A shield-shaped screen cover sits on the robot's chest, on a flat that leans back 22.5°. I need the dark frame between them, one per robot, 100 a year. It should hold the cover's foot 15 mm off the chest and show as a thin dark line round it.

Datum is a point on the flat's centreline; distances run down the flat. The cover's foot is a 3 mm wide edge, to be bonded on. Its top is straight, 11.5 below datum, and ends in corners of 14 radius; its sides are arcs of 496.5 radius, widest (387 across) at 60 below; its tip has a 134.5 radius and ends 392.5 below. The chest is 3 mm plastic with 4 mm holes, reached from inside, 180 either side at 120 below and 140 either side at 260 below. Keep clear the screen, 276 × 189, centred 133 below. Cover and screen weigh under 2 kg.

The frame is a flat ring of constant thickness, so I cut it from 15 mm black ABS plate. The plate's thickness is the stand-off itself, the colour needs no paint, and ABS bonds well to a plastic cover.

The outline runs 3.5 mm outside the cover's foot all round, and 4 mm at the two top corners, which gives the dark line. That makes it 394 mm wide and 388 mm high. The band is 20 mm wide: the foot lands on its outer part, and the screws have room further in, their centres at least 6 mm from the inner edge. The opening still clears the screen by more than 8 mm.

Four 2.7 mm pilot holes for 3.5 mm tapping screws are drilled from the back, 12 mm deep. Screws of 13 mm through the 3 mm chest wall bite 10 mm, and 3 mm of plate stays closed in front, so no fastener shows.

The model, in CadQuery:

```python
"""Shield rim."""

import math

import cadquery as cq

SIDES = (1, -1)  # left, right
PILOT = 2.7
SHIELD_HALF, SHIELD_WIDEST, SHIELD_SWEEP, SHIELD_TIP, SHIELD_TOP = 197, -60, 500, 138, -8
RIM_T = 15
RIM_WIDE = 20
RIM_SCREWS = [(s * x, y) for x, y in ((180, -120), (140, -260)) for s in SIDES]  # from inside the chest


def shield(inset, corner=10):
    radius = SHIELD_SWEEP - inset
    centre = SHIELD_SWEEP - SHIELD_HALF
    half = SHIELD_HALF - inset
    top = SHIELD_TOP - inset
    top_half = math.sqrt(radius**2 - (top - SHIELD_WIDEST) ** 2) - centre
    tip = SHIELD_WIDEST - math.sqrt(radius**2 - centre**2)
    return (
        cq.Workplane("XY")
        .moveTo(-top_half, top)
        .lineTo(top_half, top)
        .threePointArc((half, SHIELD_WIDEST), (0, tip))
        .threePointArc((-half, SHIELD_WIDEST), (-top_half, top))
        .close()
        .extrude(RIM_T)
        .edges("|Z").edges("<Y").fillet(SHIELD_TIP - inset)
        .edges("|Z").edges(">Y").fillet(corner)
    )


RIM_PILOT = 12

pilots = cq.Workplane("XY").pushPoints(RIM_SCREWS).circle(PILOT / 2).extrude(RIM_PILOT)
rim = shield(0, 16).cut(shield(RIM_WIDE)).cut(pilots)

result = rim
```
